Holds one wheel's gearmotor and bearing in a combat robot. Two a year, facing each other. Datum: the axle, at the motor's mounting face.

- Inboard: gearmotor, three M6 screws on 45 mm radius at 30°, 150° and 270°.
- Outboard: bearing carrier, three M6 screws on 39 mm radius at 90°, 210° and 330°, driven from outside with no access behind. A 40 mm centring spigot enters from that side.
- Base plate 98.5 mm below; M6 bolts 18 mm inboard, at ±20 and ±142 mm along. On that line M4 screws pass at ±38, 68 and 132 mm one way, and 92 and 116 mm the other.
- A deck 60.5 mm above; M4 screws 17 mm inboard, at ±13 mm.
- Cross braces to the opposite unit: M4 at ±50 mm, 31.5 and 81.5 mm below.
- End rails 305 mm apart.
- Landing: 800 N upward, 45 mm outboard.

One folded sheet can face the motor, stand on the base and carry the deck. It is 4 mm 5052, lasered, with foot and lip folded inboard at 5 mm radius.

The landing makes 800 N × 45 mm = 36 N m. The web is weakest across the windows, 116 mm wide less two of 26 mm, a section modulus of 171 mm³, so alone it would see about 210 MPa; 5052-H32 yields at about 190 MPa. The brace screws, two rows 50 mm apart, take that moment at about 360 N each. It fades from the upper row to the lower, which leaves 17 N m and about 97 MPa at the windows.

Above the upper row the web still carries it all. Across the bearing carrier's two lower screws 89 mm of sheet are left, 237 mm³, which see about 150 MPa, a fifth under yield. Across the axle the carrier's flange backs the sheet.

Low down, the web runs on as a keel 300 mm long and 34 mm high. It nearly fills the space between the rails and stiffens the base plate. Above, the web narrows to a 44 mm lip.

The bearing and deck screws need threads in the sheet, so those holes are sized for clinch nuts, 8.7 and 5.4 mm. Every foot hole is repeated at the other end, so one pattern serves both sides. Two 26 mm windows lie below the axle.

CAD program (build123d, mm):

```python
"""Motor bracket. About the axle: Y up, Z toward the wheel."""

import math
from build123d import *

FLOOR_GAP = 13
BASE_T = 3
WHEEL_D = 229
RIM_PCD = 78
LUG_R = 45
LUG_ANGLES = (30, 150, 270)
BRACKET_X, BRACKET_T, BRACKET_TOP = 64, 4, 175
BRACKET_BEND, BRACKET_W, BRACKET_FOOT, BRACKET_LIP, BRACKET_LIP_W, BRACKET_SHOULDER = 5, 116, 32, 30, 44, 146
KEEL_L, KEEL_H, KEEL_BEVEL, KEEL_ROOT = 300, 34, 12, 5
FOOT_X, FOOT_BOLT_YS, BRIDGE_SCREW_X, BRIDGE_SCREW_Y = 46, (20, 142), 47, 13
WINDOW_D, WINDOW_Y, WINDOW_Z = 26, 24, 56
CROSS_Y = 50
CROSS_Z = 58
CROSS_SCREWS = 50
SPIGOT_D = 40
SPIGOT_PLAY = 0.2
DECK_Y = 100
MOUNT_Y = 32
BOARD_SCREW_Y = 38
PACK_Y = -104
TRAY_SCREW_Y = 12
CLEAR = {3: 3.4, 4: 4.5, 5: 5.5, 6: 6.6}
CLINCH_HOLE = {4: 5.4, 5: 6.4, 6: 8.7}
BASE_TOP = FLOOR_GAP + BASE_T
AXLE_Z = WHEEL_D / 2
AXLE_H = AXLE_Z - BASE_TOP


def corners(x, y):
    return [(sx * x, sy * y) for sx in (-1, 1) for sy in (-1, 1)]


def polar(radius, angles):
    return [(radius * math.cos(math.radians(a)), radius * math.sin(math.radians(a))) for a in angles]


def folded(middle, t, r):
    """Section of a sheet that is folded square along this middle line, with inside radius r."""
    points = [Vector(p) for p in middle]
    ways = [(b - a).normalized() for a, b in zip(points, points[1:])]
    lefts = [Vector(-w.Y, w.X) for w in ways]
    shifts = [lefts[0], *(a + b for a, b in zip(lefts, lefts[1:])), lefts[-1]]
    turns = [a.cross(b).Z for a, b in zip(ways, ways[1:])]
    with BuildSketch() as section:
        with BuildLine():
            faces = [[p + n * s * t / 2 for p, n in zip(points, shifts)] for s in (1, -1)]
            for s, face in zip((1, -1), faces):
                FilletPolyline(*face, radius=[r + t / 2 * (1 - s * turn) for turn in turns])
            Line(faces[0][0], faces[1][0])
            Line(faces[0][-1], faces[1][-1])
        make_face()
    return section.sketch


FOOT_BOLTS = [p for y in FOOT_BOLT_YS for p in corners(FOOT_X, y)]
BOARD_SCREWS = corners(FOOT_X, BOARD_SCREW_Y)
MOUNTS = [(x, DECK_Y + y) for x, y in corners(FOOT_X, MOUNT_Y)]
TRAY_HOLES = corners(FOOT_X, TRAY_SCREW_Y)
TRAY_BOLTS = [(x, PACK_Y + y) for x, y in TRAY_HOLES]
LUGS = polar(LUG_R, LUG_ANGLES)
SUPPORT_SCREWS = polar(RIM_PCD / 2, [angle + 60 for angle in LUG_ANGLES])  # for the bearing carrier, midway between the motor's screws
CROSS_HOLES = [(y, CROSS_Z - AXLE_Z + z) for y, z in corners(CROSS_Y, CROSS_SCREWS / 2)]
LIP_H = BRACKET_TOP - AXLE_Z


def bracket_outline(bottom, top):
    """The motor bracket's web with its holes, about the axle, run on down to bottom and up to top."""
    keel, neck = KEEL_H - AXLE_H, LIP_H - 2 * BRACKET_T - BRACKET_BEND
    half = [(KEEL_L / 2, bottom), (KEEL_L / 2, keel - KEEL_BEVEL), (KEEL_L / 2 - KEEL_BEVEL, keel), (BRACKET_W / 2, keel), (BRACKET_W / 2, BRACKET_SHOULDER - AXLE_Z), (BRACKET_LIP_W / 2, neck), (BRACKET_LIP_W / 2, top)]
    holes = [(SPIGOT_D + SPIGOT_PLAY, [(0, 0)]), (CLEAR[6], LUGS), (CLINCH_HOLE[6], SUPPORT_SCREWS), (CLEAR[4], CROSS_HOLES), (WINDOW_D, [(s * WINDOW_Y, WINDOW_Z - AXLE_Z) for s in (-1, 1)])]
    with BuildSketch() as web:
        Polygon(*half, *[(-x, y) for x, y in half[::-1]], align=None)
        fillet(web.vertices().filter_by(lambda v: math.dist((abs(v.X), v.Y), half[3]) < 1), KEEL_ROOT)
        for d, places in holes:
            with Locations(*places):
                Circle(d / 2, mode=Mode.SUBTRACT)
    return web.sketch


def bracket_holes():
    """(x, distance from the web's inner face, diameter) in the foot and in the lip. Both ends have all holes, so that one bracket fits both sides."""
    foot = {(s * y, BRACKET_X - FOOT_X, d) for d, places in ((CLEAR[6], FOOT_BOLTS), (CLEAR[4], BOARD_SCREWS + MOUNTS + TRAY_BOLTS)) for x, y in places for s in (-1, 1)}
    return sorted(foot), [(s * BRIDGE_SCREW_Y, BRACKET_X - BRIDGE_SCREW_X, CLINCH_HOLE[4]) for s in (-1, 1)]


mid, (foot, lip) = BRACKET_T / 2, bracket_holes()
with BuildPart() as bracket:
    with BuildSketch(Plane.YZ):
        add(folded([(mid - AXLE_H, BRACKET_T - BRACKET_FOOT), (mid - AXLE_H, mid), (LIP_H - mid, mid), (LIP_H - mid, BRACKET_T - BRACKET_LIP)], BRACKET_T, BRACKET_BEND))
    extrude(amount=KEEL_L / 2, both=True)
    extrude(bracket_outline(-AXLE_H, LIP_H), amount=BRACKET_FOOT, both=True, mode=Mode.INTERSECT)
    for holes, reach in ((foot, AXLE_H), (lip, -LIP_H)):
        with BuildSketch(Plane.XZ):
            for x, back, d in holes:
                with Locations((x, -back)):
                    Circle(d / 2)
        extrude(amount=reach, mode=Mode.SUBTRACT)

result = bracket.part
```
